Inside the fuselage of a 1.9 kg aircraft, something must join the left and right wing spars. Datum: x aft, y from the centre line, z up from the fuselage axis.

The spars lie at z -22, swept 16 degrees. The main ones are 10 mm tubes whose axes meet at x 499, the rear ones 4 mm rods that meet at x 588. All start at y ±3. A tongue on each wing starts at y ±22 and has its flat underside at z -25.5 and an M3 thread at x 556, y ±29, screwed from below.

The shell has ledges for this part: 18.2 apart at the main spars, the lower beyond y ±38 and the upper beyond y ±44, and 9.2 apart at the rear ones, beyond y ±32. It goes in from the front. The fuselage's inside radius is about 56 at x 499 and 47 at x 588.

A 1.5 thick, 12 wide bracket tip, topped at z -14 and ending at x 599, needs steadying from ahead.

Worst case: 6.7 N m of bending from each wing. Make 40 a year.

The main beam decides this part, since the spars stop short of each other and all 6.7 N m crosses the centre in it. It is 14 wide and 18 high. With the 10.2 bore taken out, the stress is about 10 MPa, low enough for nylon. A 3 mm keel below it, down to the belly, adds stiffness.

The rear beam, 8 x 9, holds the 4 mm rods in 4.2 bores. Between the beams run two rails 3 mm thick, stiffened by upright webs. The wings' tongues lie on them, and one M3 screw goes up through each.

Beams, keel, rails and swept sockets in one piece would be slow to mill, so it is sintered in PA12. It is printed flat, which puts the bending along the layers. The sockets are then drilled in a jig, so both wings sit at the same angle.

A post behind the rear beam has a chamfered slot that catches the bracket's tip. The outline stays 0.4 inside the shell's skin, and the beam ends are glued on the ledges.

CAD program (CadQuery, mm):

```python
"""Wing joiner. Carries both pairs of spars through the fuselage; the wings' tongues are screwed to its rails."""

import math
import cadquery as cq

SKIN = 1.1
SLIP = 0.2
RUN = 0.3
LEAD_IN = 0.4
M3_CLEAR = 3.4
HULL = [(3, 16), (100, 37.5), (180, 50.5), (270, 59), (370, 62.5), (480, 58.5), (580, 49.5), (680, 35), (761.5, 17)]
REAR_SEAM = 486
COWL_SEAM = 695
WING = dict(x=433, sweep=0.354, chord=229, taper=0.21, thick=0.11, z=-22)
SPAR_SWEEP = 16  # spars and tongues run parallel
MAIN_SPAR_X = 499
MAIN_SPAR_D = 10
REAR_SPAR_X = 588
REAR_SPAR_D = 4
TONGUE_X = 548
TONGUE_H = 7
TONGUE_Y = (22, 56)
ROOT_SCREW_Y = 29
JOINER_BEAMS, JOINER_RAIL, JOINER_DECK, JOINER_WEB = ((14, 18), (8, 9)), 14, 3, 11  # main and rear beam (width, height), rails
KEEL_W = 74
JOINER_ROOM = 0.4
REST_X, REST_W, REST_WALL, REST_SLOT = 604, 12, 2, 6  # a slotted post steadies the tip of the speed controller's bracket
ESC_Z = -14
BRACKET_T = 1.5


def cos(degrees):
    return math.cos(math.radians(degrees))


def tan(degrees):
    return math.tan(math.radians(degrees))


FAR = 100  # reaches past any section


def swept(x, y):
    """The point at y on the line that leaves the centre line at x and runs parallel to the spars."""
    return x + y * tan(SPAR_SWEEP), y


def slab(x0, x1, y0, y1, bottom, height):
    """A plate whose ends are parallel to the spars."""
    corners = [swept(x0, y0), swept(x1, y0), swept(x1, y1), swept(x0, y1)]
    return cq.Workplane("XY", origin=(0, 0, bottom)).polyline(corners).close().extrude(height)


def beam(x, width, y0, y1, height=FAR, z=0.0):
    """A bar or web parallel to the spars."""
    half = width / 2 / cos(SPAR_SWEEP)
    return slab(x - half, x + half, y0, y1, WING["z"] + z - height / 2, height)


def rod(d, a, b):
    return cq.Workplane(cq.Plane(a, normal=b - a)).circle(d / 2).extrude((b - a).Length)


def meridian(inset):
    """Points (x, radius) along the fuselage's outline, so far under the skin's outside."""
    line = cq.Edge.makeSpline([cq.Vector(x, r, 0) for x, r in HULL])
    points = []
    for k in range(401):
        p, t = line.positionAt(k / 400), line.tangentAt(k / 400)
        points.append((p.x + t.y * inset, p.y - t.x * inset))
    return points


def hull_r(x, points):
    """The radius at x of an outline given by points."""
    k = min(max(sum(px < x for px, _ in points), 1), len(points) - 1)
    (ax, ar), (bx, br) = points[k - 1], points[k]
    return ar + (br - ar) * (x - ax) / (bx - ax)


def hull(x0, x1, inset=0.0):
    """The fuselage's body between two stations."""
    points = meridian(inset)
    steps = max(round((x1 - x0) / 22), 3)
    stations = [x0 + (x1 - x0) * k / steps for k in range(steps + 1)]
    rows = [(x, hull_r(x, points)) for x in stations]
    return (
        cq.Workplane("XZ")
        .moveTo(x0, 0)
        .lineTo(*rows[0])
        .spline(rows[1:], includeCurrent=True)
        .lineTo(x1, 0)
        .close()
        .revolve(360, (0, 0, 0), (1, 0, 0))
    )


SHELF_Z = ESC_Z - BRACKET_T
JOINER_SOCKETS = (MAIN_SPAR_X, MAIN_SPAR_D), (REAR_SPAR_X, REAR_SPAR_D)

z, rail_top = WING["z"], WING["z"] - TONGUE_H / 2
(main_w, main_h), (rear_w, rear_h) = JOINER_BEAMS
joiner = beam(MAIN_SPAR_X, main_w, 0, FAR, main_h).union(beam(REAR_SPAR_X, rear_w, 0, FAR, rear_h))
joiner = joiner.union(beam(MAIN_SPAR_X, JOINER_DECK, 0, KEEL_W / 2, FAR / 2, -FAR / 4))  # the keel, down to the belly, stiffens the main beam

edges = TONGUE_Y[0] - 2 * RUN - JOINER_DECK, ROOT_SCREW_Y + JOINER_RAIL / 2
deck = slab(MAIN_SPAR_X, REAR_SPAR_X, edges[0], edges[1], rail_top - JOINER_DECK, JOINER_DECK)
web = slab(MAIN_SPAR_X, REAR_SPAR_X, edges[0], edges[0] + JOINER_DECK, rail_top - JOINER_DECK, JOINER_WEB)
joiner = joiner.union(deck).union(web)

# the post for the bracket's tip, with a lead-in to its slot
low, high = SHELF_Z - RUN, ESC_Z + RUN
post = (
    cq.Workplane("XZ")
    .polyline([
        (REAR_SPAR_X, z),
        (REST_X - REST_SLOT, z),
        (REST_X, low - REST_WALL),
        (REST_X, low - 2 * LEAD_IN),
        (REST_X - 2 * LEAD_IN, low),
        (REST_X - REST_SLOT, low),
        (REST_X - REST_SLOT, high),
        (REST_X - 2 * LEAD_IN, high),
        (REST_X, high + 2 * LEAD_IN),
        (REST_X, high + REST_WALL),
        (REST_X - 2 * REST_SLOT, high + REST_WALL),
        (REAR_SPAR_X, low - REST_WALL),
    ])
    .close()
    .extrude(-REST_W / 2)
)
joiner = joiner.union(post)

for x, d in JOINER_SOCKETS:
    joiner = joiner.cut(rod(d + SLIP, cq.Vector(*swept(x, -d), z), cq.Vector(*swept(x, FAR), z)))

screw = (
    cq.Workplane("XY", origin=(0, 0, rail_top + 1))
    .moveTo(*swept(TONGUE_X, ROOT_SCREW_Y))
    .circle(M3_CLEAR / 2)
    .extrude(-(JOINER_DECK + 2))
)
joiner = joiner.cut(screw)

result = joiner.mirror("XZ", union=True).intersect(hull(REAR_SEAM, COWL_SEAM, SKIN + JOINER_ROOM))
```
